- Job: the slow gear of a 30:1 hypoid set in a robot wrist, turning a short shaft.
- Datum: the pitch plane on the shaft's axis; the pinion's side is positive.
- Pinion: single start, right-hand, 4 mm pitch, pitch radius 6.5 mm, tip radius 7.4 mm. Its axis lies at +6.5, 17 mm beside the shaft, to the left as one looks out along it from the shaft with the positive side up. Its end comes to 12.5 mm from the shaft's axis, measured along the pinion.
- A second pinion, 14.8 mm across, lies parallel to it on the shaft's other side and points the same way: axis at +4, 20 mm beside the shaft, end 27.5 mm from the shaft's axis, measured along the pinion.
- Shaft: 15 mm round up to −8.4, then a 12.02 mm hexagon, its corners rounded to 0.8 mm radius, to +3.9, with an M6 thread in its end for a screw with a 23 mm washer. No lash is allowed here.
- Bearing's inner ring with its shim: face at −10.5, 19 mm across.
- Another gear's flat web lies at −5.5, with a 24 mm hole, inside a 70 mm rim.
- Peak torque 30 N m, both ways; in oil.
- Yearly need: 1,500.

There is little height: a web 5.5 mm behind the pitch plane, and the pinion's end sweeping close to the middle in front. The disc is 60 mm across with its back at −5.1, which leaves 0.4 mm. Its 30 teeth lie between 47 and 60 mm. The second pinion's end clears the rim by 0.5 mm.

Inside the teeth the front is cut away for the pinion's end, leaving 3.8 mm of disc and a 29 mm hub. The tooth load pushes the rim away with about 900 N. If a third of the hub's circumference carries it, bending there is about 150 MPa, so the disc runs into the hub by a 4 mm radius.

A 12 mm hexagon, pressed 0.02 mm tight over 5.8 mm, drives without lash. At 30 N m its flats bear about 285 MPa beside the shaft's rounded corners. It is masked from the carbon, but the quench can still move it by as much as the 0.02 mm, so it is broached to size after hardening.

The blank is turned from 16MnCr5 and the flanks are ball-milled. After case-hardening the seat and mounting face are ground, and the gear is lapped with its pinion.

CAD program (CadQuery, mm):

```python
"""J6 ring gear."""

import math
import cadquery as cq

LEAD_IN = 0.5
PLAY = 0.04  # on the diameter of the bore that goes over the round shaft
SHIM = 0.5  # nominal; each is picked from ground rings in steps of 0.005 to set a mesh or a preload

OUTPUT_BACKLASH = 0.015  # of the hypoid set; the shim sets it, and run-out moves it by 0.006 each way
TEETH, STARTS, PITCH = 30, 1, 4
RADIUS, ADDENDUM, OFFSET = 6.5, 0.9, 17
INNER, OUTER, CREST = 47, 60, 19
B7202 = (15, 35, 11)

COVE = 4
FLANK = math.tan(math.radians(30))
ROOT_ROOM = 0.3


def hypoid_flank(side, r, z):
    """A point on one flank of a ring gear's gap: the farthest round that the pinion's helix sweeps at this radius and level.
    Turning, the helix acts as a rack that rolls on a circle of the ring."""
    depth = RADIUS - z
    rise, rolling = (count * PITCH / (2 * math.pi) for count in (STARTS, TEETH))
    reach = math.sqrt((RADIUS + ADDENDUM + 2 * ROOT_ROOM) ** 2 - depth ** 2)
    angles = []
    for across in (reach * k / 100 for k in range(-100, 101)):
        half = PITCH / 4 + OUTPUT_BACKLASH / 2 - (math.hypot(depth, across) - RADIUS) * FLANK
        rack = CREST + rise * math.atan2(across, depth) + side * half
        bearing = math.asin((OFFSET + across) / r)
        angles.append(bearing + (r * math.cos(bearing) - rack) / rolling)
    angle = min(angles) if side > 0 else max(angles)
    return cq.Vector(r * math.cos(angle), r * math.sin(angle), z)


def flank_radii(over):
    """Nine stations from toe to heel."""
    toe, heel = INNER / 2 - over, OUTER / 2 + over
    return [toe + (heel - toe) * k / 8 for k in range(9)]


def gap_outline(z):
    left, right = ([hypoid_flank(side, r, z) for r in flank_radii(0.3)] for side in (1, -1))
    left_flank, right_flank = (cq.Edge.makeSpline(points, parameters=list(range(9))) for points in (left, right[::-1]))
    return cq.Wire.assembleEdges([left_flank, cq.Edge.makeLine(left[-1], right[-1]), right_flank, cq.Edge.makeLine(right[0], left[0])])


J6_RING_TOP, J6_RING_BACK, J6_RING_HUB, J6_HEXAGON = 4.5, -5.1, SHIM - 11, 12
J6_HEXAGON_END = -2.2  # the hexagon is masked from the carbon, and broached to size after hardening

bore = (B7202[0] + PLAY) / 2
relief = (J6_HEXAGON - 0.2) / 2
neck, floor = 14.5, -1.3
bend = COVE * (1 - math.sqrt(0.5))

blank = (
    cq.Workplane("XZ")
    .moveTo(9.5 - LEAD_IN, J6_RING_HUB)
    .lineTo(9.5, J6_RING_HUB + LEAD_IN)
    .lineTo(9.5, J6_RING_BACK - 2)
    .lineTo(10.1, J6_RING_BACK - 0.6)
    .lineTo(11.5, J6_RING_BACK)
    .lineTo(OUTER / 2 - LEAD_IN, J6_RING_BACK)
    .lineTo(OUTER / 2, J6_RING_BACK + LEAD_IN)
    .lineTo(OUTER / 2, ADDENDUM - LEAD_IN)
    .lineTo(OUTER / 2 - LEAD_IN, ADDENDUM)
    # only here, where the pinion's tip passes, is the disc cut away
    .lineTo(INNER / 2, ADDENDUM)
    .lineTo(INNER / 2, floor)
    .lineTo(neck + COVE, floor)
    .threePointArc((neck + bend, floor + bend), (neck, floor + COVE))
    .lineTo(neck, J6_RING_TOP)
    .lineTo(7.25 + LEAD_IN, J6_RING_TOP)
    .lineTo(7.25, J6_RING_TOP - LEAD_IN)
    .lineTo(7.25, J6_HEXAGON_END)
    .lineTo(relief + 0.45, J6_HEXAGON_END)
    .lineTo(relief, J6_HEXAGON_END - 0.45)
    .lineTo(relief, -8 + LEAD_IN)
    .lineTo(relief + LEAD_IN, -8)
    .lineTo(bore, -8)
    .lineTo(bore, J6_RING_HUB + LEAD_IN)
    .lineTo(bore + LEAD_IN, J6_RING_HUB)
    .close()
    .revolve(360, (0, 0, 0), (0, 1, 0))
)
hexagon = cq.Workplane("XY").polygon(6, J6_HEXAGON / math.cos(math.pi / 6)).extrude(20, both=True)
blank = blank.cut(hexagon)

gap = cq.Solid.makeLoft([gap_outline(z) for z in (-ADDENDUM - ROOT_ROOM, 0, ADDENDUM + 0.1)])
gaps = [gap.rotate(cq.Vector(0, 0, 0), cq.Vector(0, 0, 1), 360 * k / TEETH) for k in range(TEETH)]
gear = blank.val().cut(*gaps).clean()

result = cq.Workplane(obj=gear)
```
